- In a robot joint, this part holds the drive board over the brake, leads its heat away and centres the rear bearing of a tube on the axis.
- Datum: the flat rim of the motor's rear plate, 134 outside, with a centring boss 114.97 in diameter and 2 high.
- Inside: brake Ø96 up to 27; a turning encoder ring Ø63 up to 35.
- Bearing Ø32 x 4, from 36 to 40. Board underside at 40.4.
- M4 threads under the rim on a 124.5 circle at 0°, 90°, 180° and 270°; the board has holes above them.
- A 3 mm dowel stands 3.5 high on that circle at 342°. The board needs two 2.5 mm dowels at 18° and 198°.
- Read heads, 5 x 8 and 5.1 deep, hang from the board at radius 23 (45°) and 29 (225°).
- Leads and plug pins need passages 26 wide at 45°, 135°, 225° and 315°, in to radius 50. At the same angles the heads of the rear plate's own M4 screws, Ø7 and 4 high, stand on the rim, on the 124.5 circle.
- Free room outside: Ø150, but for a 1.2 mm sensor lead that rises at 292.5°, at radius 68. Two a robot, 600 a year.

Heat and concentricity both ask for one piece of metal from board to rim. I turn a cup in 6061: 134 mm outside, 115 inside, 40 high, with a 4 mm table on top. The bore of 115 fits the centring boss and the 32 mm bearing seat is turned with it, so the tube runs true.

Four notches, 28 mm wide and in to radius 48, are then milled through the full height. They let leads and pins pass, and leave a table on four legs. The legs keep about 2580 mm² of section over 36 mm, roughly 0.08 K/W.

Long screws go through the board and down the legs into the M4 threads. The board rests on four 7 mm bosses standing 0.4 mm above the table, so the gap for a thermal pad is set by metal and the pad bears no preload. Windows of 10 mm clear the read heads.

The model, in CadQuery:

```python
"""Large board carrier. The rim that it stands on, the brief's datum, is at z = 82; the board lies above it, at z = 122.4."""

import math
import cadquery as cq

HUB_FIT = 0.03
BOARD_SCREW_ANGLES = (0, 90, 180, 270)
NOTCH_ANGLES = (45, 135, 225, 315)
HEAD_ANGLES = (45, 225)
CARRIER_T = 4
PAD_GAP = 0.4
HEAD_WINDOW = 10
CLOCK_ANGLE, CLOCK_PIN, BOARD_PIN_ANGLES, BOARD_PIN = 342, (3, 16), (18, 198), (2.5, 6)  # dowels from motor housing to carrier, and from carrier to board
CAP_HEAD = {3: (5.5, 2.5), 4: (7, 3), 5: (8.5, 4), 6: (10, 5), 8: (13, 6), 10: (16, 8), 12: (18, 10)}


class Joint:
    """One size of joint module. z runs along its axis from the gear's seat toward the cap."""

    # J1, J2: size 40 gear; the motor gives 6 N m at 3200 rpm
    tube_bearing = (25, 32, 4)
    motor, stator, front_wall, turns, stack, shield_t = 134, 115, 10, 8, 42, 11
    brake_h, small_m, tracks = 25, 4, (23, 29)
    notch = (28, 48, 5)

    z_stack = front_wall + 2 + turns
    z_shield = z_stack + stack + turns + 3
    z_brake = z_shield + shield_t
    z_register = z_brake - 2
    z_encoder = z_brake + brake_h + 1
    z_carrier = z_encoder + 8
    z_board = z_carrier + CARRIER_T + PAD_GAP
    board_circle = (motor + stator) / 2
    boss = CAP_HEAD[small_m][0]


LARGE = Joint()
CLEARANCE = {3: 3.4, 4: 4.5, 5: 5.5, 6: 6.6, 8: 9, 10: 11, 12: 13.5}
POINT = 0.3


def polar(r, angle, z=0):
    return (r * math.cos(math.radians(angle)), r * math.sin(math.radians(angle)), z)


def hole(at, along, d, depth, ream):
    """A drilled hole, at its full diameter to depth. It runs up where along is 1, and down where it is -1."""
    return (
        cq.Workplane("XZ", origin=at)
        .polyline([(0, 0), (ream / 2, 0), (ream / 2, along * depth), (0, along * (depth + POINT * d))])
        .close()
        .revolve(360, (0, 0, 0), (0, 1, 0))
    )


def dowel_seat(at, along, d, depth):
    """Reamed, for a dowel that is pressed in."""
    return hole(at, along, d - 0.2, depth, ream=d - 0.02)


def dowel_hole(at, along, d, depth):
    """Reamed, for a dowel that slides in."""
    return hole(at, along, d - 0.2, depth, ream=d + 0.03)


def carrier_profile(j):
    seat, skirt, top = (j.tube_bearing[1] + HUB_FIT) / 2, j.stator / 2, j.z_carrier + CARRIER_T
    return [
        (seat, j.z_carrier + 0.4), (seat + 0.4, j.z_carrier),
        (skirt, j.z_carrier),
        (skirt, j.z_register + 0.4), (skirt + 0.4, j.z_register),
        (j.motor / 2 - 0.3, j.z_register), (j.motor / 2, j.z_register + 0.3),
        (j.motor / 2, top),
        (seat, top),
    ]


def carrier_notches(j):
    """Room for the leads, the pins of the plugs and the heads of the rear plate's screws."""
    width, floor, corner = j.notch
    return (
        cq.Workplane("XY")
        .polarArray(floor + 20, NOTCH_ANGLES[0], 360, len(NOTCH_ANGLES))
        .rect(40, width)
        .extrude(j.z_board)
        .edges("|Z")
        .fillet(corner)
    )


def board_carrier(j):
    """A table on four legs. It leads the board's heat into the housing, and holds the centre tube's bearing on the axis. The board is screwed down on four bosses, so the pad beside them bears no preload."""
    screws = [polar(j.board_circle / 2, a) for a in BOARD_SCREW_ANGLES]
    windows = [polar(r, a) for r, a in zip(j.tracks, HEAD_ANGLES)]

    table = cq.Workplane("XZ").polyline(carrier_profile(j)).close().revolve(360, (0, 0, 0), (0, 1, 0))
    bosses = (
        cq.Workplane("XY", origin=(0, 0, j.z_carrier))
        .pushPoints(screws)
        .circle(j.boss / 2)
        .extrude(j.z_board - j.z_carrier)
    )
    part = table.union(bosses).cut(carrier_notches(j))

    part = part.cut(cq.Workplane("XY").pushPoints(screws).circle(CLEARANCE[j.small_m] / 2).extrude(j.z_board + 1))
    part = part.cut(cq.Workplane("XY").pushPoints(windows).circle(HEAD_WINDOW / 2).extrude(j.z_board + 1))
    part = part.cut(dowel_hole(polar(j.board_circle / 2, CLOCK_ANGLE, j.z_register), 1, CLOCK_PIN[0], 6))
    for a in BOARD_PIN_ANGLES:
        part = part.cut(dowel_seat(polar(j.board_circle / 2, a, j.z_carrier + CARRIER_T), -1, BOARD_PIN[0], BOARD_PIN[1] - 2))
    return part


result = board_carrier(LARGE)
```
